Two contacts meet in a vacuum switch; please design the moving one. The fixed one will be made as the mirror image of your drawing.

Duty: 2000 A when closed; breaks 26.3 kA (65.75 kA peak) without burning one spot or welding shut. Pressed with 3200 N, struck with 5700 N. Each contact may lose 1.5 mm to wear.

Fits, measured from the plane where the contacts touch:
- The stem's seat, 30 mm across, is at 14 mm. A spigot, 11.9 mm across and 5 mm long, stands on it toward the touching plane.
- Round the stem just behind the seat lies a loose disc of 30.1 mm bore, which the contact must trap.
- A shield of 85.6 mm bore surrounds everything; keep 8 mm away.

It is brazed at 870 °C. We need 20,000 a year.

An arc of 26.3 kA must keep moving. Four curved slots, 3 mm wide, cut the disc into petals, so that arc current runs partly round the axis and its own field drives the arc along the rim. The mirrored partner pushes the same way. At 62 mm across the contact keeps 11.8 mm to the shield.

Closed, the petals should carry nothing. When new, the face touches only as a ring from 24 to 36 mm in diameter and falls away by 1.5 mm to the rim. The ring has about 557 mm2, so the closing blow gives 10 MPa. Its recess is 2 mm deep and still exists after 1.5 mm of wear.

Copper-chromium conducts well and resists welding. It is pressed and sintered to a plain blank, turned on both sides and slotted. The disc is 10 mm thick; a 33 mm hub adds 4 mm to reach the seat and overlaps the loose disc. A 12 mm bore takes the spigot.

The part in OpenSCAD (millimetres):

```openscad
/* Moving contact. */

$fn = 192;
eps = 0.01;

SPIGOT_D = 12;
CONTACT_D = 62;
CONTACT_T = 10;
HUB_D = 33;
HUB_L = 4;
RECESS_D = 24;
RECESS_DEPTH = 2;
TOUCH_D = 36;
RIM_DROP = 1.5;
RIM_EDGE = 1.5;
SLOTS = 4;
SLOT_W = 3;
SLOT_ROOT = 18.5;
SLOT_TIP = 24.5;
SLOT_SWEEP = 55;
SLOT_ARC = 20;
SEAT = CONTACT_T + HUB_L;

hand = 1;

// Root, tip and run-out of one spiral slot; the radial run-out blunts the petal's end.
way = [cos(hand * SLOT_SWEEP), sin(hand * SLOT_SWEEP)];
root = [SLOT_ROOT, 0];
tip = way * SLOT_TIP;
run_out = way * (CONTACT_D / 2 + SLOT_W);

function arc(centre, r, from, to, steps = 48) =
    [for (i = [0 : steps])
        let (a = from + (to - from) * i / steps)
        centre + r * [cos(a), sin(a)]];

module spiral() {
    chord = tip - root;
    rise = sqrt(pow(SLOT_ARC, 2) - pow(norm(chord) / 2, 2));
    centre = (root + tip) / 2 + hand * rise * [-chord.y, chord.x] / norm(chord);
    a_root = atan2(root.y - centre.y, root.x - centre.x);
    a_tip = atan2(tip.y - centre.y, tip.x - centre.x);

    polygon(concat(
        arc(centre, SLOT_ARC + SLOT_W / 2, a_root, a_tip),
        arc(tip, SLOT_W / 2, a_tip, a_tip + hand * 180),
        arc(centre, SLOT_ARC - SLOT_W / 2, a_tip, a_root),
        arc(root, SLOT_W / 2, a_root + hand * 180, a_root + hand * 360)
    ));
}

module slot() {
    spiral();
    hull()
        for (p = [tip, run_out])
            translate(p) circle(d = SLOT_W);
}

module section() {
    rim_x = CONTACT_D / 2 - RIM_EDGE;
    rim_run = (CONTACT_D - TOUCH_D) / 2;
    rim_slope = atan(RIM_DROP / rim_run);
    rim_z = RIM_DROP * (rim_run - RIM_EDGE) / rim_run + RIM_EDGE / cos(rim_slope);

    hull() {
        polygon([[0, 0], [TOUCH_D / 2, 0], [0, CONTACT_T]]);
        translate([rim_x, rim_z]) circle(RIM_EDGE);
        translate([rim_x, CONTACT_T - RIM_EDGE]) circle(RIM_EDGE);
    }
    square([HUB_D / 2, SEAT]);
}

difference() {
    rotate_extrude() section();

    translate([0, 0, -eps]) {
        cylinder(d = RECESS_D, h = RECESS_DEPTH + eps);
        cylinder(d = SPIGOT_D, h = SEAT + 2 * eps);
        linear_extrude(CONTACT_T + 2 * eps)
            for (i = [0 : SLOTS - 1])
                rotate(i * 360 / SLOTS) slot();
    }
}
```
